- Job: root of a spacecraft's folding dish antenna; it ties the dish's two ribs to four hinges.
- Ribs: aluminium plates 4 mm thick, at ±320 mm from the beam's middle. Each has a 40.4 mm square opening for the beam and is welded to it.
- Hinges at ±80 and ±240 mm, all on one face. Each has two M5 screws, 21 mm to one side of its centre and 30 mm to the other, which reach 6 mm past the hinge's foot.
- A truss welded between the ribs lies close over the far face.
- Launch load: take the whole 22 kg dish at 8.75 g, 1.9 kN, half at each rib.
- One needed a year.

The ribs' openings call for 40 mm square tube, which leaves the wall to choose. The screws choose it: nothing can be put behind them from the far side, so the wall has to hold the thread. At 5 mm it gives M5 six turns, and the screws reach just through it.

Strength then follows. Each rib brings 945 N at 80 mm outside the nearest hinge, which is 76 N m. With its rounded corners the tube has a section modulus of 6,910 mm³, so the stress is about 11 MPa, low even beside the welds, where aluminium 6063-T6 softens.

I saw it to 700 mm, which leaves 28 mm beyond each rib for a weld all round. Eight holes are drilled and tapped in the one face. The tube is painted after welding.

The part in build123d (millimetres):

```python
"""Dish beam. It runs along z from one end at z = 0, so its middle is at z = 350; the hinges' face looks to +x."""

import math
from build123d import *

YOKE_T = 40
HINGE_SCREWS = (-21, 30)
DISH_HINGE_X = (-240, -80, 80, 240)
BEAM_L = 700
BEAM_WALL = 5
DOWN = (Align.CENTER, Align.CENTER, Align.MAX)


def sin(degrees):
    return math.sin(math.radians(degrees))


def cos(degrees):
    return math.cos(math.radians(degrees))


def corners(width, length, at=(0, 0)):
    return [(at[0] + i * width / 2, at[1] + j * length / 2) for i, j in ((-1, -1), (1, -1), (1, 1), (-1, 1))]


def outline(points, plane=Plane.XY, radii=()):
    """A polygon as a sketch; radii lists (corner, radius)."""
    area = sum(a[0] * b[1] - a[1] * b[0] for a, b in zip(points, [*points[1:], points[0]]))
    with BuildSketch() as sketch:
        Polygon(*(points if area > 0 else points[::-1]), align=None)
        for corner, radius in radii:
            fillet(sketch.vertices().sort_by_distance((*corner, 0))[0], radius)
    return plane * sketch.sketch


def drill(points, d, depth, plane=Plane.XY):
    """Holes from the plane down."""
    with Locations(plane), Locations(*points):
        Cylinder(d / 2, depth, align=DOWN, mode=Mode.SUBTRACT)


def radial(angle, radius, z):
    """The plane that looks outward from the z axis."""
    return Plane((radius * cos(angle), radius * sin(angle), z), x_dir=(-sin(angle), cos(angle), 0), z_dir=(cos(angle), sin(angle), 0))


def box_tube(width, depth, wall, length, start=0):
    extrude(outline(corners(width, depth), Plane.XY.offset(start), [(c, wall) for c in corners(width, depth)]), length)
    extrude(outline(corners(width - 2 * wall, depth - 2 * wall), Plane.XY.offset(start)), length, mode=Mode.SUBTRACT)


def beam_holes(length, hinges):
    return [(0, length / 2 + x + screw) for x in hinges for screw in HINGE_SCREWS]


BEAM_HOLES = beam_holes(BEAM_L, DISH_HINGE_X)

with BuildPart() as part:
    box_tube(YOKE_T, YOKE_T, BEAM_WALL, BEAM_L)
    drill(BEAM_HOLES, 5, BEAM_WALL, radial(0, YOKE_T / 2, 0))

result = part.part
```
